A milled motor bracket is screwed between the sides of a welded tray. Welding leaves the tray's width uncertain, and the gap on each side must be filled before the screws are tightened.

Datum: v along the tray from its rear end, z from the floor.
- Gap: 0.5 mm a side nominally, 0.2 to 0.8 mm in practice.
- The tray's side begins at v = 0 and its top edge is at z = 56.
- The bracket's side face lies from v = -2 to 14 and from z = 28 to 58; between v = 6 and 14 it runs on up to z = 85.
- Two M5 screws pass through at v = 7, z = 35 and 48.
- It goes in from above with the bracket in place, and must come out again by hand.
- 1,200 are fitted each year, in whatever thicknesses the trays need.

If the gap stayed open, the screws would draw the tray's sides inward. A filler picked for each side prevents that, so the shim comes as a set from 0.2 to 0.8 mm, with 0.5 mm as the middle size.

I cut it from stainless shim stock, which is sold in exact thicknesses and needs no coating that would alter them. One laser program serves the whole set, without a die.

It covers the joint: 14 mm wide from the tray's end, and upward from z = 28. Two 5.5 mm holes take the screws, which then keep it in place. It ends at z = 62, so 6 mm stand above the tray's side. The front 8 mm of its width lie against the bracket there, but the rear 6 mm stand 4 mm clear above it. With the screws out, pliers draw the shim by that corner; fingers get little hold. The corners are rounded 2 mm.

CAD program (build123d, mm):

```python
"""Bracket shim. Drawn in (v, z), with the tray's rear end at v = -460 and z from the floor. It fills what the welded tray leaves beside the motor's bracket, and stands over the side to be gripped."""

from build123d import *

FITTING_SHIM_T = 0.5  # 0.2 to 0.8, picked for each side of the tray
CLEAR = {3: 3.4, 4: 4.5, 5: 5.5, 6: 6.6, 8: 9}  # clearance holes
TRAY_TOP = 56
TRAY_ROOT = -460
SCREW_Z = 30
GEAR_MODULE = 1.25
GEAR_TEETH = 32
LIFT_PINION_TEETH = 16
MOTOR_Z = SCREW_Z + GEAR_MODULE * (GEAR_TEETH + LIFT_PINION_TEETH) / 2
BRACKET_V = -446
BRACKET_H = 64
BRACKET_SCREWS = [(-453, z) for z in (35, 48)]


def rect(x0, x1, y0, y1, r=0, mode=Mode.ADD):
    with Locations(((x0 + x1) / 2, (y0 + y1) / 2)):
        if r:
            RectangleRounded(abs(x1 - x0), abs(y1 - y0), r, mode=mode)
        else:
            Rectangle(abs(x1 - x0), abs(y1 - y0), mode=mode)


def holes(points, d):
    with Locations(*points):
        Circle(d / 2, mode=Mode.SUBTRACT)


with BuildPart() as shim:
    with BuildSketch():
        rect(TRAY_ROOT, BRACKET_V, MOTOR_Z - BRACKET_H / 2, TRAY_TOP + 6, 2)
        holes(BRACKET_SCREWS, CLEAR[5])
    extrude(amount=FITTING_SHIM_T)

result = shim.part
```
